- Links a vertical slide to a movable probe holder in a gauge that reads commutators to 0.5 micron from below.
- Datum: the work axis, and the slider's left face, with the slide in mid-travel.
- Slider face: 16 to 44 mm in front of the axis, 44 to 85 below. M4 threads 8 deep, 30 in front, 53 and 77 below.
- Holder: rests 60 below the axis and slides 30 mm along the work. Its 8 mm probe hangs under the axis, from 3 left to 27 right of the datum face, down to 95 below.
- Holder's tenon: 7.9 wide, 2 high, 22 behind the axis. Through it an M4 lock screw enters from above, 7 left of the probe, into a loose square nut 7 x 2.2.
- Room: 48 to the left, 36 to the right; top at least 39 below the axis.
- Load: 150 N on the holder, along the work.
- 60 a year.

Slider and tenon lie on opposite sides of the hanging probe, so the bracket goes round it: a pad on the slider, a web to the rear, and a ledge under the holder. It is part of the measuring path, so it is milled from C45, three times as stiff as aluminium.

- The web's inner face stands 8 mm left of the slider's face. The probe's stem reaches 7 mm, which leaves 1 mm.
- The web is 8 x 13 mm. A 150 N push at the groove acts 32.5 mm from the end of its corner radius: 4875 / 139 mm³ = 35 MPa.
- An 8 mm groove guides the tenon. It is 2.5 mm deep, so the holder rests on the ledge and not on its tenon.
- Below it, a channel open to the rear takes the square nut. Its front wall is 0.1 mm from the nut and keeps it from turning.
- The lock screw runs in a slot 34 mm long, whose ends stop it after 30 mm.
- The pad is 16 mm thick, so the mounting screws' heads sink 10 mm and leave the left side clear.

CAD program (build123d, mm):

```python
"""Probe bracket. Reaches from the slider round the probe to a grooved ledge, on which the holder slides along the work.

x counts to the right from the probe's axis as drawn, 23 right of the slider's left face; y counts rearward from the work axis, and z upward from 145 below it.
"""

from build123d import *

X = Vector(1, 0, 0)
Z = Vector(0, 0, 1)
LEFT, RIGHT = -1, 1
SIDES = (LEFT, RIGHT)
CARRIAGE_X = {LEFT: -71, RIGHT: 64}
CARRIAGE_W = 40
GUIDE_PLAY = 0.1
WORK_Y = 101
V_FACE_X = {side: CARRIAGE_X[side] - side * CARRIAGE_W / 2 for side in SIDES}
STAGE_PLATE_T = 10
STAGE_Y = 71
STAGE_W = 28
STAGE_X = V_FACE_X[RIGHT] - STAGE_PLATE_T
STAGE_T = 26
SLIDER_Z = (60, 101)
BRACKET_SCREWS = (68, 92)
BRACKET_SINK = 10
PROBE_X = 31
BRACKET_T = 16
BRACKET_BEVEL = 3
BRACKET_X = STAGE_X - STAGE_T - BRACKET_T - PROBE_X  # its left face; bracket and holder count from the probe's axis
BRACKET_END, BRACKET_WEB, BRACKET_CORNER, LEDGE_W, LEDGE_Z = 7, 8, 5.5, 14, (72, 85)
HOLDER_RANGE, HOLDER_LOCK_X, HOLDER_LOCK_Y = (-26, 4), -7, 22  # the probe runs from 3 left to 27 right of the slider's left face
TENON_W = 8
TENON_WAY_H = 2.5
NUT_WAY_Z = (76, 80)
SQUARE_NUT_W = 7
NUT_WAY_Y = HOLDER_LOCK_Y - SQUARE_NUT_W / 2 - GUIDE_PLAY
CLEAR = {3: 3.4, 4: 4.5, 5: 5.5, 6: 6.6, 8: 9}
COUNTERBORE = {3: 6.5, 4: 8, 5: 10, 6: 11, 8: 14}
ON_BASE = (Align.CENTER, Align.CENTER, Align.MIN)


def facing(point, way, across=None):
    """The place at point whose z is way and whose x is across."""
    return Plane(origin=point, x_dir=across, z_dir=way).location


def both_ways(size):
    return (-size / 2, size / 2)


def outline(plane, points):
    with BuildSketch(plane, mode=Mode.PRIVATE) as sketch:
        Polygon(*points, align=None)
    return sketch.sketch


def prism(plane, points, span, mode=Mode.ADD):
    """Extrudes an outline between two offsets of its plane."""
    extrude(outline(plane.offset(min(span)), points), abs(span[1] - span[0]), dir=plane.z_dir, mode=mode)


def block(xs, ys, zs, mode=Mode.ADD):
    with Locations(tuple(sum(span) / 2 for span in (xs, ys, zs))):
        Box(*(abs(span[1] - span[0]) for span in (xs, ys, zs)), mode=mode)


def boss(point, way, diameter, length, mode=Mode.ADD):
    with Locations(facing(point, way)):
        Cylinder(diameter / 2, length, align=ON_BASE, mode=mode)


def bore(point, way, diameter, depth):
    boss(point, way, diameter, depth, Mode.SUBTRACT)


def counterbored(point, way, thread, sink, depth):
    bore(point, way, CLEAR[thread], depth)
    bore(point, way, COUNTERBORE[thread], sink)


def slot(point, way, along, travel, width, depth, mode=Mode.SUBTRACT):
    with BuildSketch(Plane(origin=point, x_dir=along, z_dir=way), mode=Mode.PRIVATE) as sketch:
        SlotCenterToCenter(travel, width)
    extrude(sketch.sketch, depth, dir=way, mode=mode)


def rim(builder, axis, end):
    """The outer edges of the first (0) or last (-1) face along an axis."""
    return builder.faces().filter_by(axis).sort_by(axis)[end].outer_wire().edges()


def along_ledge(width):
    """The span in y of a strip on the ledge's middle line."""
    return [HOLDER_LOCK_Y + y for y in both_ways(width)]


face, web, stage_y = BRACKET_X + BRACKET_T, BRACKET_X + BRACKET_WEB, STAGE_Y - WORK_Y
(front, back), (near, far) = (stage_y + y for y in both_ways(STAGE_W)), along_ledge(LEDGE_W)
with BuildPart() as bracket:
    prism(Plane.XY, [(BRACKET_X, front), (face, front), (face, back), (web, back), (web, near), (BRACKET_END, near), (BRACKET_END, far), (BRACKET_X, far)], LEDGE_Z)
    fillet(bracket.edges().filter_by(Axis.Z).group_by(Axis.X)[1], BRACKET_CORNER)
    block((BRACKET_X, face), (front, back), SLIDER_Z)
    chamfer(rim(bracket, Axis.Z, -1).sort_by(Axis.X)[0], BRACKET_BEVEL)
    block((BRACKET_X, BRACKET_END), along_ledge(TENON_W), (LEDGE_Z[1] - TENON_WAY_H, LEDGE_Z[1]), Mode.SUBTRACT)
    block((BRACKET_X, BRACKET_END), (NUT_WAY_Y, far), NUT_WAY_Z, Mode.SUBTRACT)  # here the square nut can neither turn nor drop
    # The lock screw meets the ends of this slot
    slot((HOLDER_LOCK_X + sum(HOLDER_RANGE) / 2, HOLDER_LOCK_Y, NUT_WAY_Z[1]), Z, X, HOLDER_RANGE[1] - HOLDER_RANGE[0] + 4 - CLEAR[4], CLEAR[4], LEDGE_Z[1] - NUT_WAY_Z[1])
    for z in BRACKET_SCREWS:
        counterbored((BRACKET_X, stage_y, z), X, 4, BRACKET_SINK, BRACKET_T)

result = bracket.part
```
